Rigid core of a fused UK plug: it positions pins, fuse and wiring while a soft body is moulded round it at 10 MPa. Datum: plug face z = 0, midway between the power pins, earth toward +y.

- Power pins 6.35 x 4.0 mm at (±11.1, 0), earth 4.0 x 8.0 at (0, 22.2), each 3.5 deep. Necks, 5.0 x 2.8 flatted and 3.6 round, continue to shoulders at z = 5.7.
- Fuse up to 26.2 x 6.35 along x, centred at (5.5, 10.9, 4.9), loaded from the face with a lid 27.9 x 10.7 x 4.4, only 1.5 thick across its middle, where a screwdriver prises it out.
- Two fuse clips, 6.4 long, 6.9 across, at x = -4 and 15, tops at z = 10.2; their 3.6 mm rivet collars end at z = 11.7.
- Cord, 8.2 mm, from -y at z = 11.5, where a cap closes the base; its tongue, 1.0 thick and 0.8 high, lies inside the base's rim.
- Room: 44.2 wide, y -9.6 to 31.0.
- Live parts insulated; 100,000 a year.

I mould the base in PBT-GF30 V0, which is stiff and flame retardant. It is a tray with 2 mm walls, open at z = 11.5 so that all wiring is laid in from one side.

Pin sockets and collar holes are 0.04 mm undersize, so pins and rivets press in and stay put for riveting. The pin bosses stop at 5.5 and the chamber roof at 11.5, each 0.2 below the metal shoulders; no contact force passes through plastic.

The fuse chamber is 26.6 x 9.4 mm, enough for the longest fuse. Pockets 1 mm deep in its ceiling keep the clips square to the fuse. A closed rim round the lid's recess gives the mould steel a face to shut on, and a notch beside it admits a screwdriver.

Partitions 1.5 mm thick carry the cap. The one at x = 5 also parts the line pin from the cord's three cores, which share the room beside it and rely on their own insulation. The cord's seat is 7.8 mm, so it pinches the sheath and keeps melt out.

CAD program (CadQuery, mm):

```python
"""Plug base."""

from math import radians, tan
import cadquery as cq

DRAFT, FINE_DRAFT, INSIDE_R = 1, 0.5, 0.6
PLAY = 0.2  # between mouldings that the overmoulds then lock
CORD_SEAT_D = 7.8  # the inserts pinch the sheath, which seals them against the melt
PIN_PITCH, PIN_T = 22.2, 4  # BS 1363-1
POWER_W = 6.35
EARTH_W = 8
LINE, NEUTRAL, EARTH = (PIN_PITCH / 2, 0), (-PIN_PITCH / 2, 0), (0, PIN_PITCH)
NECK_D, NECK_T, SOCKET_DEPTH = 5, 2.8, 3.5  # a power pin's neck is round with two flats
GRIP = 0.04
PLUG_HALF, PLUG_TAPER, PLUG_REAR, PLUG_FRONT, PLUG_BOW = 24.4, 4, -12, 31.8, 1.6
PLUG_REAR_R = 10
PLUG_FRONT_R = 7
CORD_Z = 11.5  # cord axis, mould parting and the seam between base and cap
SKIN, JACKET, WALL, PARTITION_T = 1.5, 2.4, 2, 1.5  # PVC on the face, PVC at the sides, outer and inner walls of base and cap
FLOOR_Z, BOSS_Z, PLINTH = 3.7, 5.5, 2.2
LAP_T = 1
LAP_H = 0.8
FACE_PADS = ((-16.6, 18.4, -4.2, 4.8), (-7.4, 18.4, -4.2, 18.2), (-4.5, 4.5, 17, 28.8), (0, 18.4, 17, 28.2))  # x0, x1, y0, y1
FUSE_L = 25.4
FUSE_D = 6.35
FUSE_AT = cq.Vector(5.5, 10.9, 4.9)
CHAMBER_L, CHAMBER_W, CEILING_Z, ROOF_Z = 26.6, 9.4, 9.2, 10.2  # takes the longest BS 1362 fuse, 26.2
LEDGE = 0.8
LEDGE_Z = 4.4
PRY_W = 4
PRY_L = 1.4
PRY_DEPTH = 2.7
LID_L, LID_W = CHAMBER_L + 2 * LEDGE, CHAMBER_W + 2 * LEDGE
LID_RIM = 0.9  # shuts the melt out of the chamber; the bare field is 2 longer at each end of the fuse
CLIP_T = 0.4
CLIP_W = 6.4
CLIP_XS = (FUSE_AT.x + (FUSE_L - CLIP_W) / 2, FUSE_AT.x - (FUSE_L - CLIP_W) / 2)
COLLAR_D = 3.6
END_X, REAR_Y, FRONT_Y = FUSE_AT.x - CHAMBER_L / 2 - PARTITION_T, FUSE_AT.y - CHAMBER_W / 2 - PARTITION_T, FUSE_AT.y + CHAMBER_W / 2 + PARTITION_T
PARTITIONS = (
    (5, 5 + PARTITION_T, PLUG_REAR, PLUG_FRONT),
    (END_X, END_X + PARTITION_T, 25, PLUG_FRONT),
    (-PLUG_HALF, -14, REAR_Y, REAR_Y + PARTITION_T),
    (-PLUG_HALF, -14, FRONT_Y - PARTITION_T, FRONT_Y),
)  # x0, x1, y0, y1


def plug_outline(inset):
    """The plug's widest section, at the height of the cord."""
    rear, front = (PLUG_HALF - y * tan(radians(PLUG_TAPER)) for y in (PLUG_REAR, PLUG_FRONT))
    seam = cq.Workplane("XY", origin=(0, 0, CORD_Z))
    outline = (
        seam.moveTo(-front, PLUG_FRONT)
        .lineTo(-rear, PLUG_REAR)
        .lineTo(rear, PLUG_REAR)
        .lineTo(front, PLUG_FRONT)
        .threePointArc((0, PLUG_FRONT + PLUG_BOW), (-front, PLUG_FRONT))
        .close()
    )
    face = cq.Face.makeFromWires(outline.val())
    for corners, radius in (("<Y", PLUG_REAR_R), (">Y", PLUG_FRONT_R)):
        face = face.fillet2D(radius, cq.Workplane(obj=face).vertices(corners).vals())
    return (
        cq.Workplane("XY", origin=(0, 0, CORD_Z))
        .newObject(face.outerWire().offset2D(-inset))
        .toPending()
    )


def rounded_rect(x, y, z, length, width, radius):
    return (
        cq.Workplane("XY", origin=(x, y, z))
        .rect(length - 2 * radius, width - 2 * radius)
        .offset2D(radius)
    )


def pin_blocks(margin, z, height):
    power = (
        cq.Workplane("XY", origin=(0, 0, z))
        .pushPoints([LINE, NEUTRAL])
        .rect(POWER_W + 2 * margin, PIN_T + 2 * margin)
        .extrude(height)
    )
    earth = (
        cq.Workplane("XY", origin=(*EARTH, z))
        .rect(PIN_T + 2 * margin, EARTH_W + 2 * margin)
        .extrude(height)
    )
    return power.union(earth)


def wall(x0, x1, y0, y1):
    """A wall that has its nominal size in the seam between base and cap, and thickens towards the face."""
    growth = 2 * CORD_Z * tan(radians(FINE_DRAFT))
    return (
        cq.Workplane("XY", origin=((x0 + x1) / 2, (y0 + y1) / 2, 0))
        .rect(x1 - x0 + growth, y1 - y0 + growth)
        .extrude(CORD_Z, taper=FINE_DRAFT)
    )


def lap(play=0):
    """The cap's tongue, which lies inside the tray's rim."""
    inside = plug_outline(JACKET + WALL + play).extrude(-LAP_H)
    return plug_outline(JACKET + LAP_T).extrude(-LAP_H).cut(inside)


def cord_seat():
    """The cord's sheath where it lies in a moulding."""
    y0, y1 = PLUG_REAR + JACKET - 0.5, PLUG_REAR / 2
    return cq.Workplane("XZ", origin=(0, y0, CORD_Z)).circle(CORD_SEAT_D / 2).extrude(y0 - y1)


def base_outside():
    """The tray with the pads that come through the plug's face, and the closed rim round the fuse's lid."""
    base = plug_outline(JACKET).extrude(SKIN - CORD_Z, taper=DRAFT)
    pads = rounded_rect(FUSE_AT.x, FUSE_AT.y, 0, LID_L + 2 * LID_RIM, LID_W + 2 * LID_RIM, 1).extrude(SKIN)
    for x0, x1, y0, y1 in FACE_PADS:
        pads = pads.union(rounded_rect((x0 + x1) / 2, (y0 + y1) / 2, 0, x1 - x0, y1 - y0, 1).extrude(SKIN))
    return base.union(pads)


def base_room():
    """The inside of the tray, round the pin bosses, fuse chamber and partitions, with the rebate for the cap."""
    room = (
        plug_outline(JACKET + WALL)
        .extrude(FLOOR_Z - CORD_Z, taper=DRAFT)
        .faces("<Z")
        .edges()
        .fillet(INSIDE_R)
    )
    plinth = (
        cq.Workplane("XY", origin=(FUSE_AT.x, FUSE_AT.y, FLOOR_Z))
        .rect(LID_L + 2 * PLINTH, LID_W + 2 * PLINTH)
        .extrude(BOSS_Z - FLOOR_Z)
    )
    room = room.cut(pin_blocks(PARTITION_T, FLOOR_Z, BOSS_Z - FLOOR_Z).union(plinth))
    for span in (*PARTITIONS, (END_X, PLUG_HALF, REAR_Y, FRONT_Y)):
        room = room.cut(wall(*span))
    return room.union(lap(PLAY / 2)).union(cord_seat())


def lid_recess():
    """With a notch, through which a blade gets behind the lid."""
    notch = (
        cq.Workplane("XY", origin=(FUSE_AT.x, FUSE_AT.y + LID_W / 2, 0))
        .rect(PRY_W, 2 * PRY_L)
        .extrude(PRY_DEPTH)
    )
    return (
        rounded_rect(FUSE_AT.x, FUSE_AT.y, 0, LID_L, LID_W, 0.5)
        .extrude(LEDGE_Z, taper=FINE_DRAFT)
        .union(notch)
    )


def neck_holes():
    """Holes for the pins' necks."""
    power = (
        cq.Workplane("XY")
        .pushPoints([LINE, NEUTRAL])
        .circle((NECK_D - GRIP) / 2)
        .extrude(BOSS_Z)
        .intersect(
            cq.Workplane("XY")
            .pushPoints([LINE, NEUTRAL])
            .rect(POWER_W - GRIP, NECK_T - GRIP)
            .extrude(BOSS_Z)
        )
    )
    earth = cq.Workplane("XY", origin=(*EARTH, 0)).circle((COLLAR_D - GRIP) / 2).extrude(BOSS_Z)
    return power.union(earth)


def make_plug_base():
    clips = [(x, FUSE_AT.y) for x in CLIP_XS]
    chamber = rounded_rect(FUSE_AT.x, FUSE_AT.y, LEDGE_Z, CHAMBER_L, CHAMBER_W, 0.5).extrude(
        CEILING_Z - LEDGE_Z, taper=FINE_DRAFT
    )
    # each clip lies in a pocket, which keeps it square to the fuse
    pockets = (
        cq.Workplane("XY", origin=(0, 0, CEILING_Z))
        .pushPoints(clips)
        .rect(CLIP_W + PLAY, FUSE_D + 2 * CLIP_T + PLAY)
        .extrude(ROOF_Z - CEILING_Z)
    )
    collars = (
        cq.Workplane("XY", origin=(0, 0, CEILING_Z))
        .pushPoints(clips)
        .circle((COLLAR_D - GRIP) / 2)
        .extrude(CORD_Z - CEILING_Z)
    )
    return (
        base_outside()
        .cut(base_room())
        .cut(lid_recess())
        .cut(chamber)
        .cut(pockets)
        .cut(pin_blocks(-GRIP / 2, 0, SOCKET_DEPTH))
        .cut(neck_holes())
        .cut(collars)
    )


result = make_plug_base()
```
